Fitters pull this cover off by hand to reach the end-stop adjustment of a swivel unit, and it keeps chips and coolant out of the spanner flats the rest of the time. From the outer face of a 32 mm hexagon nut, a 21.5 mm round tail with two flats 19 mm apart stands 5.5 mm high, topped by an 18.5 mm damper head that ends at 8 mm; both shift up to 1.4 mm in or out with the setting. Air is sealed elsewhere, so it carries no pressure. Make 2,000 a year.

A cap that holds without a screw and comes off by hand has to stretch, and it meets oil and coolant, so it is moulded in NBR. Its 20.7 mm cavity is 0.8 mm smaller than the tail and grips the round sides between the flats. A wide bevel at the mouth guides it on and helps the moulding off its core.

The base is 31 mm across and rests on the nut without overhanging the hexagon. The outside tapers to 29 mm at the top, with a 3 mm radius, and so leaves the mould freely.

Inside, 10 mm of depth clears the damper head at every setting: with the stop fully out the head reaches 9.4 mm, which leaves 0.6 mm. A depth of 8.5 mm would do up to the middle setting, but with the stop fully out the cap would stand 0.9 mm off the nut. No air seal depends on that gap, but it would let coolant and fine chips in to the flats, which the cap is there to keep clean. With 2.5 mm of rubber over the cavity, the cap is 12.5 mm high.

The mouth's bevel is 2.4 mm, to clear the M24 thread below the tail, which with the stop fully out stands 0.6 mm out of the nut and then slopes down to the tail. A bevel of 1.6 mm would ride on that slope and hold the cap off the nut again. With the stop fully in, the tail stands 4.1 mm high, and between the bevel and the tail's own 0.5 mm edge the cap still grips about 1.2 mm of it.

CAD program (CadQuery, mm):

```python
"""Cap."""

import cadquery as cq

SLEEVE_D = 21.5
CAP_D, CAP_TOP_D, CAP_H, CAP_R = 31, 29, 12.5, 3  # clears the damper head with the stop fully out
CAP_WALL, CAP_GRIP = 2.5, 0.8  # stretched over the sleeve's tail
CAP_BEVEL = 2.4  # clears the sleeve's thread, which then stands out of the nut

r = (SLEEVE_D - CAP_GRIP) / 2
cap = (
    cq.Workplane("XZ")
    .polyline([
        (r + CAP_BEVEL, 0),
        (CAP_D / 2, 0),
        (CAP_TOP_D / 2, CAP_H),
        (0, CAP_H),
        (0, CAP_H - CAP_WALL),
        (r, CAP_H - CAP_WALL),
        (r, CAP_BEVEL),
    ])
    .close()
    .revolve(360, (0, 0, 0), (0, 1, 0))
    .faces(">Z")
    .edges("%CIRCLE")
    .fillet(CAP_R)
)

result = cap
```
